Landing gear and payload bolt on under a drone whose floor is 1 mm aluminium sheet, and the hull must stay rain-tight even with a bolt missing. At each of eight places the floor has a 10 mm hole, and above it stands a 1.5 mm aluminium rib with a notch 11.6 mm wide and 13.1 mm high, which widens to 21.8 mm at the floor. From below comes an M5 bolt; at the gear's four places it reaches 8 mm past the floor's outer face and pulls a steel sleeve, 7 mm across, tight against what it screws into. A hard landing puts up to 1 kN on one place, either way; 1,600 pieces a year.

A 1 mm floor can't hold a thread, so a turned boss of 6061-T6 is welded in. This alloy welds to the sheet and cuts cleanly.

Its 9.9 mm pilot stands in the floor's hole and ends flush outside. That locates it for welding and gives the steel sleeve solid metal to bear on. A flange 18 mm wide and 1.5 mm thick spreads the push over the thin floor and keeps the weld away from the thread. Above it the body is 11 mm across and ends 13 mm above the floor's inner face, which fits the rib's notch with 0.3 mm a side, close enough to weld there too.

The M5 thread is blind: 9.5 mm deep for a bolt that enters 8, with the drill stopping at 11 mm and 3 mm of metal left on top. No water gets through, with or without the bolt. The hole is drilled and tapped after welding, so heat can't spoil the thread.

CAD program (build123d, mm):

```python
"""Floor boss. Its pilot stands in the floor and its thread is blind, so the hull stays tight with no screw in it. z = 0 is the floor's inner face, and z points up into the hull."""

from build123d import *

SHELL_WALL = 1
FLOOR_BOSS_D, FLOOR_BOSS_H, FLOOR_BOSS_FLANGE, FLOOR_BOSS_PILOT, FLOOR_BOSS_THREAD = 11, 13, (18, 1.5), 10, 9.5  # blind M5
TOP = (Align.CENTER, Align.CENTER, Align.MAX)
FLIP = Rot(180, 0, 0)


def half_section(points):
    """The (radius, z) outline of a round piece."""
    with BuildSketch(Plane.XZ, mode=Mode.PRIVATE) as section:
        Polygon(*points, align=None)
    return section.sketch


def drill(places, diameter, depth):
    """Holes that go in along -z of each place."""
    for place in places:
        with Locations(place * Pos(0, 0, 1)):
            Cylinder(diameter / 2, depth + 1, align=TOP, mode=Mode.SUBTRACT)


FLOOR_BOSS_OUTSIDE = [(FLOOR_BOSS_D / 2 - 1, FLOOR_BOSS_H), (FLOOR_BOSS_D / 2, FLOOR_BOSS_H - 1), (FLOOR_BOSS_D / 2, FLOOR_BOSS_FLANGE[1]),
                      (FLOOR_BOSS_FLANGE[0] / 2, FLOOR_BOSS_FLANGE[1]), (FLOOR_BOSS_FLANGE[0] / 2, 0)]
FLOOR_BOSS_END = [(FLOOR_BOSS_PILOT / 2 - 0.35, -SHELL_WALL), (FLOOR_BOSS_PILOT / 2 - 0.05, 0.3 - SHELL_WALL), (FLOOR_BOSS_PILOT / 2 - 0.05, 0)]

with BuildPart() as boss:
    revolve(half_section([(0, FLOOR_BOSS_H), *FLOOR_BOSS_OUTSIDE, *FLOOR_BOSS_END[::-1], (0, -SHELL_WALL)]), Axis.Z)
    drill([Pos(0, 0, -SHELL_WALL) * FLIP], 5, FLOOR_BOSS_THREAD)  # M5
    drill([Pos(0, 0, -SHELL_WALL) * FLIP], 4.2, FLOOR_BOSS_THREAD + 1.5)

result = boss.part
```
